- Holds a robot's main cable bundle where it comes down behind a motor, and guards one side of the arch above.
- Datum: midway between two M6 threads, 40 mm apart in x, on a level milled deck. y points away from the bundle, z up.
- The bundle, about 22 mm thick, runs upright at x = 0, y = −62.
- It is gripped by a standard split clamp, 71 wide, 58 deep and 30 high, centred at z = 30. Two M6 screws, 52 mm apart, hold the clamp from the front.
- Above the clamp the bundle rises and arches over toward −x, up to z = 170. It must not sway toward +y.
- The column swings at up to 137° a second; the bundle weighs a few kilograms.
- Dust and oil mist. One per robot, 1,000 robots a year.

The clamp needs an upright face 29 mm behind the bundle's middle, and the deck offers only a level one. One bend joins the two. The bracket is laser-cut from S235 plate, bent and zinc-plated.

It is 72 mm wide, to back the 71 mm clamp. The upright's front lies at y = −33, which puts the bundle at −62. The plate is 8 mm thick, so the clamp's M6 screws find eight turns of thread in it and need no nuts behind. Their holes are at height 30, ±26 mm.

The upright runs on to 156 mm, close to the top of the arch. From 50 mm up it is cut into two tines, 18 mm wide and 18 apart, which stand beside the cables. Their front is at y = −33 and the bundle's side at −51, so against bare tines it could swing 18 mm before it touched. A pad of oil-resistant rubber, 18 mm thick, 54 wide and 106 high, fills that gap over the tines' whole height. Two cable ties hold it. They run through cross holes in the middle of its thickness and round the back of both tines, so neither rubs on the cables. The foot has two 6.6 mm holes, 40 mm apart.

The model, in OpenSCAD:

```openscad
/* Harness fork. */

$fn = 96;
eps = 0.01;

M6_CLEARANCE = 6.6;

BRACKET_HOLES = [[-20, 0], [20, 0]];
CLAMP_SCREWS = 52;
CLAMP_HOLES = [[-CLAMP_SCREWS / 2, 0], [CLAMP_SCREWS / 2, 0]];
CLAMP_HOLE = 6;

BRACKET_THICK = 8;
BRACKET_WIDTH = 72;
FORK_BACK = -33;
FORK_TOE = 18;
FORK_CLAMP = 30;
FORK_TOP = 156;
FORK_GAP = 18;
FORK_TINE = 18;
FORK_ROOT = 50;

function bend_radius(thick) = thick < 6 ? thick : 1.5 * thick;

function arc(centre, r, from, to, steps = $fn / 4) =
    [for (i = [0:steps])
        let (a = from + (to - from) * i / steps)
        centre + r * [cos(a), sin(a)]];

// An L-shaped strip, its outside running down the back and along the foot.
module folded(thick, back, toe, top) {
    radius = bend_radius(thick);
    centre = [back + thick + radius, thick + radius];
    polygon(concat(
        [[back, top]],
        arc(centre, radius + thick, 180, 270),
        [[toe, 0], [toe, thick]],
        arc(centre, radius, 270, 180),
        [[back + thick, top]]
    ));
}

// Holes down through a sheet whose upper face is at z = 0.
module pierced(points, d, thick) {
    for (p = points)
        translate([p[0], p[1], -thick - eps])
            cylinder(d = d, h = thick + 2 * eps);
}

module fork() {
    difference() {
        rotate([90, 0, 90])
            translate([0, 0, -BRACKET_WIDTH / 2])
                linear_extrude(BRACKET_WIDTH)
                    folded(BRACKET_THICK, FORK_BACK, FORK_TOE, FORK_TOP);

        translate([0, 0, BRACKET_THICK])
            pierced(BRACKET_HOLES, M6_CLEARANCE, BRACKET_THICK);
        translate([0, FORK_BACK, FORK_CLAMP])
            rotate([90, 0, 0])
                pierced(CLAMP_HOLES, CLAMP_HOLE, BRACKET_THICK);

        // two tines beside the bundle, where it rises into its arch over the motor;
        // a rubber pad, 18 thick, is tied to their front
        for (k = [-1:1])
            translate([
                k * (FORK_GAP + FORK_TINE) - FORK_GAP / 2,
                FORK_BACK - 2 * BRACKET_THICK,
                FORK_ROOT
            ])
                cube([FORK_GAP, 4 * BRACKET_THICK, FORK_TOP]);
    }
}

fork();
```
